- Seats the rear bearing of a motor spindle in an aluminium wall. 200 a year.
- Datum: the wall's motor side. The wall is 13 mm thick, with a 34.000 ±0.004 mm bore; a 50 mm wiring room lies behind.
- Bearing: 28 mm outside, at 3 to 10 mm. It enters from the motor side and must slide by up to 0.1 mm as the shaft warms.
- A washer and a 50 N spring follow it, up to a cover plate at 17 mm.
- M3 threads in the wall on a 42.5 mm circle at 75, 180 and 285 degrees.
- Keep clear: lead windows, 5 mm wide on a 44 mm circle, 53 degrees long over their round ends, centred at 128 and 232 degrees; 6 mm earth washers at ±10 degrees on the screw circle.
- Radial load 89 N. The wall warms by about 40 K.

The bearing must slide but not rattle, hot or cold. Cut straight into aluminium, its seat would open by 28 × 11.5e-6 × 40 = 0.013 mm more than the bearing. A steel seat opens only as the wall's squeeze on it eases, by about 0.007 mm, so I use 42CrMo4, turned, milled and ground.

The outside is 34.02 mm, shrunk into the wall over its full 13 mm. That closes the 28.02 mm bore by about 0.009 mm and leaves 0.011 mm for sliding. The motor end of the bore flares to 29 mm over 1.2 mm, to guide the bearing in.

Behind the wall the body goes on to 17 mm, so bearing, washer and spring share one bore. A full flange would cover the lead windows. Three ears, 7 mm wide and 4 mm thick, reach out to the screws between them instead, and leave the earth washers free.

The model, in CadQuery:

```python
"""Rear carrier. It is drawn from the wall's motor side, z = 0; heights named _Z count from the housing's front face, 127 mm before that."""

import math
import cadquery as cq

WALL_Z = 127
ROOM_Z = 140
CLEARANCE = {3: 3.4, 4: 4.5, 5: 5.5}
REAR_CIRCLE, REAR_ANGLES = 42.5, (75, 180, 285)
RAMP, RAMP_L = 1, 1.2  # lead-in for the bearing: on the diameter, long
REAR_BEARING = (15, 28, 7, 0.3, 3.97, 13)  # 71902: it passes through the stator, so the shaft goes in and out complete
REAR_BORE, REAR_OD, REAR_W = REAR_BEARING[:3]
REAR_Z = 130  # underside of the rear bearing
WAVE_H = 2
WASHER_T = 5
CUP_D, HUB_D, EAR_D, EAR_W = 34, 35, 49, 7  # rear carrier
CUP_SPIGOT, CUP_BORE = CUP_D + 0.02, REAR_OD + 0.02  # shrunk in, which closes the bore by 0.009; the outer ring slides as the shaft warms
WASHER_Z = REAR_Z + REAR_W
WAVE_Z = WASHER_Z + WASHER_T
SHIELD_Z = WAVE_Z + WAVE_H
CUP_SEAT, CUP_H = ROOM_Z - WALL_Z, SHIELD_Z - WALL_Z


def polar(circle, angle):
    return circle / 2 * math.cos(math.radians(angle)), circle / 2 * math.sin(math.radians(angle))


REAR_SCREWS = [polar(REAR_CIRCLE, angle) for angle in REAR_ANGLES]
REAR_CARRIER = [
    (CUP_BORE + RAMP, 0), (CUP_SPIGOT, 0, 0.5), (CUP_SPIGOT, CUP_SEAT), (EAR_D, CUP_SEAT, 0.3), (EAR_D, CUP_H, 0.3),
    (CUP_BORE, CUP_H, 0.3), (CUP_BORE, RAMP_L)]


def chamfered(section):
    """A section's points, with each chamfered corner as two."""
    points = []
    for before, (d, z, *edge), after in zip(section[-1:] + section, section, section[1:] + section[:1]):
        if not edge:
            points.append((d, z))
            continue
        for near in (before, after):
            way = cq.Vector((near[0] - d) / 2, near[1] - z, 0).normalized() * edge[0]
            points.append((d + 2 * way.x, z + way.y))
    return points


def turned(section):
    return (
        cq.Workplane("XZ")
        .polyline([(d / 2, z) for d, z in chamfered(section)])
        .close()
        .revolve(360, (0, 0, 0), (0, 1, 0))
    )


def eared_outline(height):
    """Three ears for screws; the leads and the earth lugs lie between them."""
    outline = cq.Workplane("XY").circle(HUB_D / 2).extrude(height)
    for angle in REAR_ANGLES:
        ear = (
            cq.Workplane("XY")
            .transformed(rotate=(0, 0, angle))
            .center(REAR_CIRCLE / 2, 0)
            .rect(EAR_W + 3, EAR_W)
            .extrude(height)
        )
        outline = outline.union(ear)
    return (
        outline.edges("|Z")
        .filter(lambda e: abs(math.hypot(e.Center().x, e.Center().y) - HUB_D / 2) < 0.01 and abs(e.Center().y) > 1)
        .fillet(3.5)
        .faces(">Z")
        .workplane(origin=(0, 0, 0))
        .pushPoints(REAR_SCREWS)
        .hole(CLEARANCE[3])
    )


result = turned(REAR_CARRIER).intersect(eared_outline(CUP_H))
```
